- Job: in a firefighting robot, hold down the far edge of an electric unit where no screwdriver reaches. Screws hold its near edge.
- Datum: top of the steel mounting plate, z = 0, and the edge of the seated unit's ear, x = 0. The ear lies at x > 0.
- Ear: 4 mm thick, flat on the plate. In the worst place it offers 12 mm of width, between the unit's case and the ear's end.
- Fitting: the unit comes down with its ear 10 mm clear of its seat, then slides home. It can be lifted by 16 mm at most to pass over this piece.
- Load: 85 N upward, from a 10 g shock on a 3.4 kg unit with four corners.
- Place: in a damp, vented steel hull and on its deck; never removed.
- Need: 240 a year.

The unit's path sets the hook's limits: less than 10 mm of reach and less than 16 mm of height. I take 6 and 12.

It is laser-cut from 7.94 mm S355 plate and stands on edge, so the whole profile comes from one cut and it welds straight to the steel plate. At 7.94 mm it leaves 2 mm on each side within the ear's 12.

The throat is 4.3 mm high, which gives the 4 mm ear 0.3 of play. The last 2 mm of the nose rise by 1 mm, so that a unit pushed in blind finds its way. Above the throat 7.7 mm of steel remain: 85 N at the nose's tip, 7 mm from the throat's back, gives 0.6 Nm on 78 mm³, or 8 MPa.

Behind the throat the body runs back 14 mm and gives the weld its length. The upper corners are rounded by 3 mm.

The back of the throat stands at x = -1, 1 mm clear of the seated ear's edge. At x = 0 it would touch the ear and leave no play. The unit's M5 screws have only 0.25 mm each way in their 5.5 mm holes, so paint and a hook welded slightly forward could then keep them from their threads.

CAD program (FreeCAD, mm):

```python
"""Toe hook. Welded down behind its throat; a unit's ear slides in under its nose from +x."""

import FreeCAD as App
import Part
from FreeCAD import Vector

T8 = 7.94
UNIT_FOOT = 4
HOOK, HOOK_REACH, HOOK_PLAY = (14, 12), 6, 0.3  # length and height of a toe hook's body, its reach over an ear, and the play under it
HOOK_CLEAR = 1  # from the throat's back to the seated ear's edge at x = 0, for paint and the weld's error


(length, height), gap, throat = HOOK, UNIT_FOOT + HOOK_PLAY, -HOOK_CLEAR
outline = [(throat - length, 0), (throat, 0), (throat, gap), (HOOK_REACH - 2, gap), (HOOK_REACH, gap + 1), (HOOK_REACH, height), (throat - length, height)]
points = [Vector(x, -T8 / 2, z) for x, z in outline]
hook = Part.Face(Part.makePolygon(points + points[:1])).extrude(Vector(0, T8, 0))

top_corners = [e for e in hook.Edges if abs(e.CenterOfMass.z - height) < 1e-4 and abs(e.Length - T8) < 1e-4]
hook = hook.makeFillet(3, top_corners)

result = hook
Part.show(result)
```
